The dome closes the top of a toy quadcopter and is what people see and press on. Datum: floor under the craft's centre, z up, mm.

Below it, a foam hull offers a round seat of radius 62 at z 67.3, which may be squeezed by 0.3, and inside that a spigot of radius 61.2, up to z 69.5. Four towers of the frame end at z 72, at (±34, ±16). Through each comes a 2 mm tapping screw from below, reaching 6.8 mm past the tower's top. A 2.4 GHz aerial wire stands inside at (0, −21), up to z 78, and must not be screened. The craft may be at most 100 high.

Worst load: 35 N down on the middle. It also meets the ground when the craft lands upside down. Yearly need: 50,000, with a glossy outside.

PP suits a cover that must flex in a crash and spring back, and it lets the radio through. It is moulded against a polished cavity for the gloss.

The shape is a shallow cap on a rounded rim, 125 across, topping out at z 88. That leaves the aerial about 8 mm of air. The skin is only 0.8 mm, because every gram has to be flown. The rim, which bears on the foam, is 1.0.

Four bosses hang from the skin and stand on the frame's towers. A 35 N press puts at most 8.75 N on each, under 1 MPa in the boss, and the foam is largely spared. The weak place is where a boss meets thin skin, so the wall rises to 1.3 mm round each one, in a patch about 23 across that fades into the skin. The pilot holes are 9.5 deep, so the screws don't bottom. No screw shows from outside.

The model, in FreeCAD:

```python
"""Dome."""

import math
import FreeCAD as App
import Part
from FreeCAD import Vector

DRAFT = 0.6  # on the bosses and their pilot holes; the rim's wall has 2 degrees
ROOT_R = 0.4  # round the roots of the bosses
SEAT_Z = 67
DOME_R, DOME_TOP, DOME_WALL, DOME_RIM_WALL = 62.5, 88, 0.8, 1
DOME_PILOT_DEPTH, DOME_PATCH_D, DOME_PATCH_WALL = 9.5, 28, 1.3  # the skin thickens gently toward each boss
BEAD_Z, BEAD_TOP, BEAD_IN_R, CAP_R, CAP_Z = 69.5, 73, 59.3, 58.6, 74.3
PILOT = 1.6
BOSS_D = 4.2
TOWER_GRID = (68, 32)
TOWER_TOP = 72


def lean(height, angle=DRAFT):
    """How far a wall at that angle leans over that height."""
    return abs(height) * math.tan(math.radians(angle))


def corners(grid):
    return [(sx * grid[0] / 2, sy * grid[1] / 2) for sx in (-1, 1) for sy in (-1, 1)]


def post(d, z0, z1):
    """A boss or a cored hole, d across at z0, that narrows toward z1."""
    return Part.makeCone(d / 2, d / 2 - lean(z1 - z0), abs(z1 - z0), Vector(0, 0, z0), Vector(0, 0, z1 - z0))


def posts(d, z0, z1):
    """One post at each corner of the tower grid."""
    return Part.makeCompound([post(d, z0, z1).translated(Vector(x, y, 0)) for x, y in corners(TOWER_GRID)])


def tangent_arc(start, end, tangent):
    """An arc from start to end that leaves start along the tangent."""
    chord = end - start
    t = tangent / tangent.Length
    c = chord / chord.Length
    middle = start + (t + c) * (chord.Length / (2 * (1 + t.dot(c))))
    return Part.Arc(start, middle, end).toShape()


def dome_body(wall=0):
    """All that lies inside the dome's skin, so far under it; the rim is thicker."""
    rim = wall * DOME_RIM_WALL / DOME_WALL
    top = Vector(0, 0, DOME_TOP - wall)
    cap = Vector(CAP_R - 0.7 * wall, 0, CAP_Z - 0.8 * wall)
    seat = Vector(DOME_R - rim, 0, SEAT_Z)
    skirt = Vector(DOME_R - rim - lean(BEAD_Z - SEAT_Z, 2), 0, BEAD_Z)
    bead = Vector(BEAD_IN_R - 0.7 * wall, 0, BEAD_TOP - 0.9 * wall)
    wall_line = Part.makePolygon([top, Vector(0, 0, SEAT_Z), seat, skirt])
    profile = Part.Wire(wall_line.Edges + [
        tangent_arc(skirt, bead, skirt - seat),
        Part.LineSegment(bead, cap).toShape(),
        tangent_arc(top, cap, Vector(1, 0, 0)),
    ])
    return Part.Face(profile).revolve(Vector(0, 0, 0), Vector(0, 0, 1), 360)


mid_skin = dome_body(DOME_WALL / 2)
bosses = posts(BOSS_D + 0.2, DOME_TOP, TOWER_TOP).common(mid_skin)

rise = DOME_TOP - CAP_Z
radius = (CAP_R ** 2 + rise ** 2) / (2 * rise)
discs = []
for x, y in corners(TOWER_GRID):
    normal = Vector(x, y, math.sqrt(radius ** 2 - x * x - y * y)) / radius
    base = Vector(0, 0, DOME_TOP - radius) + normal * (radius - DOME_PATCH_WALL)
    discs.append(Part.makeCylinder(DOME_PATCH_D / 2, DOME_PATCH_WALL, base, normal))
patches = Part.makeCompound(discs).common(mid_skin)

dome = dome_body().cut(dome_body(DOME_WALL))
dome = dome.fuse(patches).removeSplitter()
dome = dome.fuse(bosses).removeSplitter()

# the roots of the bosses, where they meet the patches
roots = [
    e for e in dome.Edges
    if abs(abs(e.CenterOfMass.x) - TOWER_GRID[0] / 2) < 1
    and abs(abs(e.CenterOfMass.y) - TOWER_GRID[1] / 2) < 1
    and e.BoundBox.ZMin > TOWER_TOP + 1
    and e.Length < 4 * BOSS_D
]
dome = dome.makeFillet(ROOT_R, roots)
dome = dome.cut(posts(PILOT + 0.05, TOWER_TOP, TOWER_TOP + DOME_PILOT_DEPTH))

result = dome
Part.show(result)
```
